- Job: shut the underside of a floor lamp's iron base, where 120 V terminals lie in a round pocket 180 mm across. It must come off for service, with a tool only.
- The iron is earthed. Its flat rim runs from 180 to 268 mm diameter. It has four M3 tapped holes at the corners of a 160 mm square about the centre.
- A cord channel 19 mm wide crosses the rim on one side and must be covered too.
- A soft floor pad, 266 mm across and 3 mm thick, is glued to this part's underside, with a 12 mm hole round each screw. The lamp, 9.9 kg, stands on it.
- The base's sheet cover ends in a rolled edge round this part, with an opening of 274 mm.
- Dry rooms, out of sight.
- 2,000 a year.

This is a plain lid, so it is a flat disc, laser cut from 0.91 mm galvanised steel DX51D. The zinc spares it a coat of paint that nobody would see. Left bare, the lid also takes its earth from the iron through the four screws, so their tapped holes must be free of paint.

At 266 mm across it matches the pad and leaves 4 mm all round inside the 274 mm opening. It covers pocket and channel, and rests on the iron rim almost to its edge. If the soft pad spreads the lamp's 97 N evenly, 97 × (180 / 266)² = 44 N falls on the sheet over the pocket. It then bows by at most 4.1 × 0.0017 × 90⁴ / (64 × 14,500) = 0.5 mm, so it needs no ribs.

Four 3.4 mm holes on the 160 mm square clear the M3 screws. They lie 113 mm from the centre, well outside the pocket and 18 mm of metal from the disc's edge.

CAD program (FreeCAD, mm):

```python
"""Wire guard. Shuts the pocket in the lamp's iron base. It comes off with the pad glued under it, for the terminals and the cord."""

import FreeCAD as App
import Part
from FreeCAD import Vector

PAD_D = 266
GUARD_T = 0.91
FIXING_CLEAR = 3.4
GUARD_PITCH = 160
GUARD_SCREWS = [(x * GUARD_PITCH / 2, y * GUARD_PITCH / 2) for x in (-1, 1) for y in (-1, 1)]

guard = Part.makeCylinder(PAD_D / 2, GUARD_T)
holes = [
    Part.makeCylinder(FIXING_CLEAR / 2, GUARD_T + 2, Vector(x, y, -1))
    for x, y in GUARD_SCREWS
]

result = guard.cut(holes)
Part.show(result)
```
